The sleeve is the middle of a small servo's case. It spaces the two ends and takes heat from the motor, 18 W at stall. Datum: middle of its lower face, z up, x lengthwise, mm.

- Deck, 38.1 × 17.8, corners R1.2: rests at z = 19.9. A cover lip of the same outline bears at z = 0.8.
- Cover rims stop at z = 22.2 and −0.1. A cord ring round each spigot seals on your end faces, on 0.8 of land.
- Motor: 16 across, at x = −10.7, full height.
- Four 1.6 screws at (±17.55, ±7.4).
- Sensor: 11 square at x = 10.2, under the deck, with guides out to y = ±6.75 and other fittings on the centre line from x = 0.2 to 18.2.
- Board: 16.8 wide, trimmed to suit you, enters from below; upper face at z = 3.7.
- Lead grommet, low at +x: neck 5.84 × 3.24, squeezed 0.12 all round, standing on the lower rim.

The case passes a 41.2 × 21 opening and gets splashed. We need 100,000 a year.

Motor, screws and sensor all run along z, so one extruded section can serve them. Aluminium 6063-T6 carries the heat, and anodising protects it from splashes.

The outside is 40.2 × 20 mm and the length 22.1 mm, which leaves 0.1 mm to each rim. The motor's pocket is 16.3 mm, a gap of 0.15 mm a side for the heat to cross. A 1.2 mm wall parts it from the bay for sensor and board.

The screw channels open into the pocket or the bay. The profile thus has only two hollows, and the die needs no slender cores for 2.4 mm holes. Inside corners have at least 0.4 mm radius.

After sawing, the ends are milled: 2.2 mm deep for the deck and 0.8 mm for the lip, with 0.05 mm of play a side. Four ribs in the bay are milled back to z = 3.7, and their ends seat the board. A notch 5.6 × 2.9 mm takes the grommet.

CAD program (build123d, mm):

```python
"""Sleeve. Origin: the middle of its lower face."""

import math
from build123d import *

UP = (Align.CENTER, Align.CENTER, Align.MIN)
BOTTOM_H = 5.5
SEAM = 0.1  # between each cover's rim and the sleeve
SLEEVE_L, SLEEVE_W, SLEEVE_H, SLEEVE_R = 40.2, 20, 22.1, 1.2
SLEEVE_Z = BOTTOM_H + SEAM
SCREW_X, SCREW_Y = 17.55, 7.4
SPIGOT_L, SPIGOT_W, SPIGOT_R = 38.1, 17.8, 1.2  # deck and bottom lip, which enter the sleeve
SPIGOT_PLAY = 0.05  # a side
OUTPUT_X = 10.2
CENTRE_X = OUTPUT_X - 11.6
MOTOR_X = CENTRE_X - 9.3  # the motor's axis
SLEEVE_WALL = 1.2
POCKET_D = 16.3  # round the motor
CHANNEL_D = 2.4  # for the case screws
BAY_END, BAY_FRONT, BAY_W = -4.5, SCREW_X + CHANNEL_D / 2, 2 * SCREW_Y + CHANNEL_D
PORT_RIB = 1.1
LEDGE_XS, LEDGE_W, LEDGE_H = (0, 12.4), 1.2, 0.9  # ribs along the bay, milled back to seat the board
DIE_R = 0.4  # least radius of the profile
DECK_SINK, LIP_SINK = 2.2, 0.8  # milled recesses, top and bottom
NOTCH_W, NOTCH_H = 5.6, 2.9
BOARD_Z = 8.3
BOARD_T = 1


def ledge_places():
    return Locations(*[(x, side * (BAY_W - LEDGE_H) / 2) for x in LEDGE_XS for side in (1, -1)])


def spigot_outline(grow=0.0):
    with BuildSketch() as outline:
        RectangleRounded(SPIGOT_L + 2 * grow, SPIGOT_W + 2 * grow, SPIGOT_R + grow)
    return outline.sketch


def sleeve_section():
    """The extruded profile: a motor pocket with a screw channel behind it, and a bay with two open screw ports and four ledges."""
    with BuildSketch() as pocket:
        with Locations((MOTOR_X, 0)):
            Circle(POCKET_D / 2)
        with Locations((-SCREW_X, 0)):
            SlotCenterToCenter(2 * SCREW_Y, CHANNEL_D, rotation=90)
        horns = [v for v in pocket.vertices() if abs(v.X + SCREW_X - CHANNEL_D / 2) < 0.01 and abs(v.Y) < SCREW_Y - 0.1]
        fillet(horns, DIE_R)
    with BuildSketch() as bay:
        with Locations((BAY_END, 0)):
            Rectangle(BAY_FRONT - BAY_END, BAY_W, align=(Align.MIN, Align.CENTER))
        with ledge_places():
            Rectangle(LEDGE_W, LEDGE_H, mode=Mode.SUBTRACT)
        with Locations((MOTOR_X, 0)):
            Circle(POCKET_D / 2 + SLEEVE_WALL, mode=Mode.SUBTRACT)
        with Locations((SCREW_X, SCREW_Y), (SCREW_X, -SCREW_Y)):
            Circle(CHANNEL_D / 2 + PORT_RIB, mode=Mode.SUBTRACT)
            Circle(CHANNEL_D / 2 - 0.05)
        for side in (1, -1):
            with Locations(Location((SCREW_X, side * SCREW_Y), side * 45)):
                Rectangle(CHANNEL_D + PORT_RIB, CHANNEL_D * 0.7, align=(Align.MAX, Align.CENTER))
        fillet([v for v in bay.vertices() if math.hypot(v.X - BAY_FRONT + 0.05, abs(v.Y) - SCREW_Y) > 0.01], DIE_R)
    with BuildSketch() as section:
        RectangleRounded(SLEEVE_L, SLEEVE_W, SLEEVE_R)
        add(pocket.sketch, mode=Mode.SUBTRACT)
        add(bay.sketch, mode=Mode.SUBTRACT)
    return section.sketch


def at_height(z, sketch):
    return Plane.XY.offset(z) * sketch


with BuildPart() as sleeve:
    extrude(sleeve_section(), SLEEVE_H)
    extrude(spigot_outline(SPIGOT_PLAY), LIP_SINK, mode=Mode.SUBTRACT)
    extrude(at_height(SLEEVE_H, spigot_outline(SPIGOT_PLAY)), -DECK_SINK, mode=Mode.SUBTRACT)
    with ledge_places():
        Box(LEDGE_W + 2 * DIE_R, LEDGE_H, BOARD_Z + BOARD_T - SLEEVE_Z, align=UP, mode=Mode.SUBTRACT)
    with Locations((SLEEVE_L / 2, 0, 0)):
        Box(4 * SLEEVE_WALL, NOTCH_W, NOTCH_H, align=UP, mode=Mode.SUBTRACT)

result = sleeve.part
```
